At the elbow of a welding robot, nine screw heads lie in a round room in the lower arm. This part shuts that room.
- Datum: the centre of the room.
- Room: about 125 mm across at its mouth.
- Around it lies a flat machined face, about 139 mm across, with a step up to the casting on one side.
- Four M5 threads, in bosses that reach into the room level with the face, on a 124 mm circle at 45°, 135°, 225° and 315°.
- It carries no load, but must keep out water, dust and spatter.
- It comes off for service of the elbow drive.
- 1,500 a year.

With no load to carry, a flat disc is enough. I cut it by laser from 2 mm DC01: steel takes spatter better than plastic, and a disc needs no press tool.

The diameter is 137 mm. It overlaps the 125 mm room by 6 mm all round, which gives a continuous band for liquid sealant, and it stays just inside the edge of the 139 mm face. The four holes are 5.5 mm, with 3.75 mm of sheet left outside them. They reach inward past the band, so the sealant must also run right round each hole, over its boss; otherwise water that creeps under a screw head gets into the room.

I leave the disc flat, without a rim or a pressed bead. Sealant fills what little gap remains between the screws, and a flat part can go on either way round. The edges are tumbled and the disc is powder-coated.

The model, in OpenSCAD:

```openscad
// Elbow cap. The origin is on the arm's shoulder axis: the centre of the room is at x = 0, z = 700.
// The disc lies on the machined face at y = -213, and its outside looks toward -Y.

$fn = 192;

ARM_LENGTH = 700;
CLEARANCE = 5.5;

HUB_3 = 76;
HUB_BEVEL = 7;
HUB_3_FACE = -213;
HUB_SHEET = 2;
HUB_SCREWS_3 = 4;
HUB_SCREW_CIRCLE = 124;

module bolt_circle(d, count, start = 0) {
    for (k = [0 : count - 1])
        rotate(start + 360 * k / count)
            translate([d / 2, 0])
                children();
}

module cap() {
    translate([0, HUB_3_FACE, ARM_LENGTH])
        rotate([90, 0, 0])
            linear_extrude(HUB_SHEET)
                difference() {
                    circle(d = 2 * (HUB_3 - HUB_BEVEL) - 1);
                    bolt_circle(HUB_SCREW_CIRCLE, HUB_SCREWS_3, 45)
                        circle(d = CLEARANCE);
                }
}

cap();
```
